Four tiny solenoid valves have to stand upright in a row at 9 mm pitch on the front of a dispenser's height slider, and come out singly for cleaning. Each body is 5.6 mm across and 23 long. Below it is a coupling, then a 1.2 mm tip with a 1.6 mm shoulder; the tip's end is 9 mm below that shoulder and 20 below the body. The slider's mounting face is 30 mm wide. From its lower left corner, M3 threads 6.5 mm deep are at 3 and 21 mm across and 7.8 up. The row is centred at 12 mm across, and the tips must end 24 mm below that corner. A strip 36 x 12 x 2 mm, with M2.5 thumbscrews 18 mm apart, presses on the bodies. The tips must point straight down, and reagent runs over everything. One per machine, 60 a year.

Straight tips need each valve guided at two heights, exactly in line: a job for milling in 6061, anodised against reagents.

A 7 mm back plate, 36 x 51 mm, carries two ribs 5 mm high with four grooves of R3. The valves lie 1.3 mm proud of the ribs, so the strip presses on them and not on metal. Below, a 3 mm foot has 1.4 mm holes: each tip passes through, its shoulder stands on the foot, and its end comes out 6 mm below.

All screws sit between valves, 9 mm either side of the middle. The M3 heads are sunk 4 mm, since valves stand in front of them; the thumbscrews have their threads just above the lower rib.

The row is off the slider's centre, so the plate overhangs one edge. There a 0.8 mm shoulder hooks round the slider's side and squares the holder. The lower rear edge is bevelled.

CAD program (FreeCAD, mm):

```python
"""Valve holder. The origin lies in the plane of the slider's mounting face, at the middle of the holder's width and level with its underside.
x points away from the slider, y to the right as seen from the front, z up. The slider's lower left corner is at y = -12, z = 18."""

import FreeCAD as App
import Part
from FreeCAD import Vector

UP = Vector(0, 0, 1)
LEFT = Vector(-1, 0, 0)
SIDES = (-1, 1)
SLIDE_W = 30
HOLDER = (15, 36, 51)
HOLDER_Y = -3
HOLDER_BACK = 7
HOLDER_KEY = 0.8
HOLDER_BEVEL = 4
HOLDER_RECESS = SLIDE_W + 0.1
HOLDER_FOOT, RIBS, RIB_H, RIB_FRONT, GROOVE_R = 3, (13.5, 29.5), 5, 14, 3
VALVE_D = 5.6
VALVE_X = 12.5
VALVE_PITCH = 9
TIP_D = 1.2
VALVE_Y = [VALVE_PITCH * (k - 1.5) for k in range(4)]
HOLDER_SCREW_Z = 25.8
CLAMP_Z = 20.4
CLEARANCE = {1.6: 1.8, 2: 2.2, 2.5: 2.9, 3: 3.4, 4: 4.5, 5: 5.5}
COUNTERBORE = {2.5: 4.8, 3: 6.4, 4: 7.5, 5: 9.5}


def block(xs, ys, zs):
    size = [abs(b - a) for a, b in (xs, ys, zs)]
    return Part.makeBox(*size, Vector(min(xs), min(ys), min(zs)))


def span(size, middle=0):
    return middle - size / 2, middle + size / 2


GROOVE_X = VALVE_X - VALVE_D / 2 + GROOVE_R


def groove(y):
    z = RIBS[0]
    left, right = y - GROOVE_R, y + GROOVE_R
    arc = Part.Arc(Vector(GROOVE_X, right, z), Vector(GROOVE_X - GROOVE_R, y, z), Vector(GROOVE_X, left, z)).toShape()
    sides = Part.makePolygon([
        Vector(GROOVE_X, left, z),
        Vector(HOLDER[0], left, z),
        Vector(HOLDER[0], right, z),
        Vector(GROOVE_X, right, z),
    ])
    return Part.Face(Part.Wire([arc] + sides.Edges)).extrude(UP * (RIBS[1] + RIB_H - RIBS[0]))


holder = block((-HOLDER_KEY, HOLDER_BACK), span(HOLDER[1]), (0, HOLDER[2]))
top_corners = [e for e in holder.Edges
               if abs(e.CenterOfMass.z - HOLDER[2]) < 1e-4 and abs(abs(e.CenterOfMass.y) - HOLDER[1] / 2) < 1e-4]
holder = holder.makeFillet(3, top_corners)
lower_back = [e for e in holder.Edges
              if abs(e.CenterOfMass.z) < 1e-4 and abs(e.CenterOfMass.x + HOLDER_KEY) < 1e-4]
holder = holder.makeChamfer(HOLDER_BEVEL, lower_back)

foot = block((HOLDER_BACK, HOLDER[0]), span(HOLDER[1]), (0, HOLDER_FOOT))
ribs = [block((HOLDER_BACK, RIB_FRONT), span(HOLDER[1]), (z, z + RIB_H)) for z in RIBS]
holder = holder.multiFuse([foot] + ribs).removeSplitter()

for y in VALVE_Y:
    holder = holder.cut(groove(y))

# the recess lies on the slider's mounting face; the shoulder left beside it lies against the slider's side
holder = holder.cut(block((-HOLDER_KEY, 0), span(HOLDER_RECESS, -HOLDER_Y), (0, HOLDER[2])))

holes = []
for s in SIDES:
    screw = Vector(HOLDER_BACK, s * VALVE_PITCH, HOLDER_SCREW_Z)
    clamp = Vector(HOLDER_BACK, s * VALVE_PITCH, CLAMP_Z)
    holes.append(Part.makeCylinder(CLEARANCE[3] / 2, HOLDER_BACK, screw, LEFT))
    holes.append(Part.makeCylinder(COUNTERBORE[3] / 2, 4, screw, LEFT))
    holes.append(Part.makeCylinder(2.5 / 2, HOLDER_BACK, clamp, LEFT))
for y in VALVE_Y:
    holes.append(Part.makeCylinder((TIP_D + 0.2) / 2, HOLDER_FOOT, Vector(VALVE_X, y, 0), UP))
for hole in holes:
    holder = holder.cut(hole)

result = holder.removeSplitter()
Part.show(result)
```
